- Seals and cushions the round front glass of an outdoor light against rain and water jets (IP65).
- Glass: 218 mm across, 4 mm thick, plain edge.
- Behind it: a flat metal rim from radius 105.5 to 109.5 mm.
- In front: a frame with a pocket of 224 mm bore and a clear opening of 207 mm. The part must not show in that opening.
- When the frame's screws are tight, metal meets metal and 7.9 mm remains between rim and frame for glass and seal together.
- The glass must not touch metal anywhere.
- Sunlight, and metal at up to 85 °C for years.
- 10,000 a year.

Both faces of the glass need a seal and its edge needs a cushion, so one U-shaped ring does all three. It is stretched over the glass before assembly and can't be left out on one side.

Glass of 4 mm in a 7.9 mm gap leaves 1.95 mm for each lip. Lips of 2.5 mm are then squeezed by 0.55 mm, or 22%. Because the frame lands on metal, the screws can't squeeze them further.

The lips reach in to a radius of 105.5 mm, which covers the whole rim when the ring is centred and lies 2 mm behind the edge of the clear opening. They need that distance: the ring can lie 1 mm off centre in its pocket, and the squeeze pushes the lip in by about 0.5 mm (half of 0.55 x 3.5 mm², over a height of 1.95 mm), so about 0.5 mm is left at the worst place. Lips that reached in to 104 mm would be pushed in by about 0.7 mm, and up to 1.2 mm of rubber could show. The back is 2 mm thick. It leaves 1 mm free in the pocket, and with the 1 mm chamfers on the outer corners that gives the squeezed rubber somewhere to go.

Silicone keeps its spring in heat and sunlight. The ring is compression moulded round a core that forms the groove, and is stretched off it.

The model, in FreeCAD:

```python
"""Window seal. A U-section round the edge of the glass, drawn unsqueezed"""

import FreeCAD as App
import Part
from FreeCAD import Vector

WINDOW_R = 103.5
GLASS_D = 218
GLASS_T = 4
SEAL_BACK = 2
SEAL_LIP = 2.5


def turned(*points):
    """A solid of revolution about z from (r, z) points."""
    outline = [Vector(r, 0, z) for r, z in points]
    profile = Part.Face(Part.makePolygon(outline + outline[:1]))
    return profile.revolve(Vector(0, 0, 0), Vector(0, 0, 1), 360)


# the lips end 2 mm behind the clear opening, to stay out of sight when squeezed and off centre
lip, edge, inner, outer = WINDOW_R + 2, GLASS_D / 2, GLASS_T / 2, GLASS_T / 2 + SEAL_LIP
half = [(edge, inner), (lip, inner), (lip, outer), (edge + SEAL_BACK - 1, outer), (edge + SEAL_BACK, outer - 1)]

result = turned(*half, *[(r, -z) for r, z in reversed(half)])
Part.show(result)
```
